- Two of these lock a plug-in module into a rack shelf; a technician works them by finger after slackening their screws.
- Datum: midway between two M3 screws, 15 apart in a level line, in the module's 1.5 mm front plate; z up.
- The plate's top edge is at z 9. The shelf's cover lies from z 11.1 to 12.6, with a slot 27 x 3.6 above the latch.
- Locked: at least 1 mm into the cover, but not above it. Open: clear of the cover, and not above the plate.
- A fan begins 14 to one side.
- Someone may haul on the module with 150 N, and one latch may take it all.
- The screws stay in the plate.
- 9,000 a year.

This is a flat slide with a finger lip, in 1.2 mm DC01, zinc plated. With 9,000 identical pieces a year, a small progressive die pays.

It is 24 wide, which leaves 2 to the fan and 1.5 at each end of the cover's slot. Raised, its top is at z 12.4: 1.3 into the cover and 0.2 below the top. Two upright slots, 3.4 wide and 6.5 long, give 3.5 of travel on the M3 screws. Lowered, the top is at z 8.9, just under the plate's edge. The slot ends stop it both ways, and the tightened screws hold it by friction.

When the module is pulled, the cover pushes the tongue back over the plate's edge. The lever is 2.75, so 150 x 2.75 / (24 x 1.2² / 6) = 72 MPa, safe for this steel.

The lip stands out 6.5 at the bottom, with 1 mm corner radii for the finger.

CAD program (FreeCAD, mm):

```python
"""Latch, raised. The origin is the brief's datum, on the plate's front face, but here y is up and z points out from the plate."""

import math

import FreeCAD as App
import Part
from FreeCAD import Vector

LATCH_W = 24
LATCH_T = 1.2
LATCH_R = 1
LATCH_STROKE = 3.5
LATCH_SCREWS = 15
LATCH_UP = 12.4
LATCH_DOWN = 6.5
LATCH_LIP = 6.5
M3_CLEAR = 3.4

t = LATCH_T
x0 = -LATCH_W / 2
bend = Vector(x0, -LATCH_DOWN + 2 * t, 2 * t)
diagonal = Vector(0, -math.sqrt(0.5), -math.sqrt(0.5))

p1 = Vector(x0, LATCH_UP, 0)
p2 = Vector(x0, -LATCH_DOWN + 2 * t, 0)
p3 = Vector(x0, -LATCH_DOWN, 2 * t)
p4 = Vector(x0, -LATCH_DOWN, LATCH_LIP)
p5 = Vector(x0, -LATCH_DOWN + t, LATCH_LIP)
p6 = Vector(x0, -LATCH_DOWN + t, 2 * t)
p7 = Vector(x0, -LATCH_DOWN + 2 * t, t)
p8 = Vector(x0, LATCH_UP, t)

profile = Part.Wire([
    Part.LineSegment(p1, p2).toShape(),
    Part.Arc(p2, bend + diagonal * (2 * t), p3).toShape(),
    Part.LineSegment(p3, p4).toShape(),
    Part.LineSegment(p4, p5).toShape(),
    Part.LineSegment(p5, p6).toShape(),
    Part.Arc(p6, bend + diagonal * t, p7).toShape(),
    Part.LineSegment(p7, p8).toShape(),
    Part.LineSegment(p8, p1).toShape(),
])
latch = Part.Face(profile).extrude(Vector(LATCH_W, 0, 0))

# Outer corners of the plate's upper end and of the lip
corners = []
for edge in latch.Edges:
    c = edge.CenterOfMass
    at_side = abs(abs(c.x) - LATCH_W / 2) < 1e-4
    at_end = abs(c.y - LATCH_UP) < 1e-4 or abs(c.z - LATCH_LIP) < 1e-4
    if at_side and at_end:
        corners.append(edge)
latch = latch.makeFillet(LATCH_R, corners)

r = M3_CLEAR / 2
low = LATCH_STROKE / 2 - (LATCH_STROKE + 3) / 2 + r
high = LATCH_STROKE / 2 + (LATCH_STROKE + 3) / 2 - r
slots = []
for x in (-LATCH_SCREWS / 2, LATCH_SCREWS / 2):
    a = Vector(x - r, low, 0)
    b = Vector(x + r, low, 0)
    c = Vector(x + r, high, 0)
    d = Vector(x - r, high, 0)
    outline = Part.Wire([
        Part.Arc(a, Vector(x, low - r, 0), b).toShape(),
        Part.LineSegment(b, c).toShape(),
        Part.Arc(c, Vector(x, high + r, 0), d).toShape(),
        Part.LineSegment(d, a).toShape(),
    ])
    slots.append(Part.Face(outline).extrude(Vector(0, 0, t)))

result = latch.cut(slots)
Part.show(result)
```
